This part joins a vacuum generator to the end of a palletising robot's gripper bracket. The two have different screw patterns on the same axis.

- Above, the bracket: a round end of 75 mm with four M6 screws on a 50 mm circle, at 45° to its length. They come from above and reach 9 mm past its underside.
- Below, the generator: a round body of 75 mm. Its four M5 screws come from below on a 63 mm circle, 20° either side of the line of the bracket's length, and reach 10 mm past its upper face.
- Load: 170 N pulling down, with every carton.
- It rides at the end of the arm, so grams count. Nothing should stand out beyond its neighbours.
- Indoors, in cardboard dust; 300 a year.

Screws arrive from both sides, so the part is simply a threaded ring between them. It is turned from 6061, drilled and tapped in a jig, and anodised.

A thickness of 12 mm takes the 9 mm of M6 and the 10 mm of M5 without either touching the neighbour beyond. The outside is 75 mm, flush with both, and leaves 3.5 mm of wall outside the M5 threads.

The bore is 38 mm, which leaves 3 mm inside the M6 threads. It brings the ring to about 100 g, where a disc without the bore would weigh 137. Between the nearest M5 and M6 there are 8 mm of metal, since their angles differ by 25°.

At 170 N each screw carries 43 N, so the threads' room and the weight decide the sizes, not strength.

The model, in CadQuery:

```python
"""Tool coupling."""

import math
import cadquery as cq

TOOL_PCD = 50
GRIP_D = 75
COUPLING_T = 12
GENERATOR_PCD = 63


def polar(r, angle):
    return r * math.cos(math.radians(angle)), r * math.sin(math.radians(angle))


GENERATOR_ANGLES = (70, 110, 250, 290)

coupling = (
    cq.Workplane("XY")
    .circle(GRIP_D / 2)
    .circle(19)
    .extrude(-COUPLING_T)
    .edges("%CIRCLE")
    .edges(cq.selectors.RadiusNthSelector(-1))
    .chamfer(1)
    .edges("%CIRCLE")
    .edges(cq.selectors.RadiusNthSelector(0))
    .chamfer(0.5)
    .faces(">Z")
    .workplane(origin=(0, 0, 0))
    .polarArray(TOOL_PCD / 2, 45, 360, 4)
    .hole(6)
    .faces(">Z")
    .workplane(origin=(0, 0, 0))
    .pushPoints([polar(GENERATOR_PCD / 2, a) for a in GENERATOR_ANGLES])
    .hole(5)
)

result = coupling
```
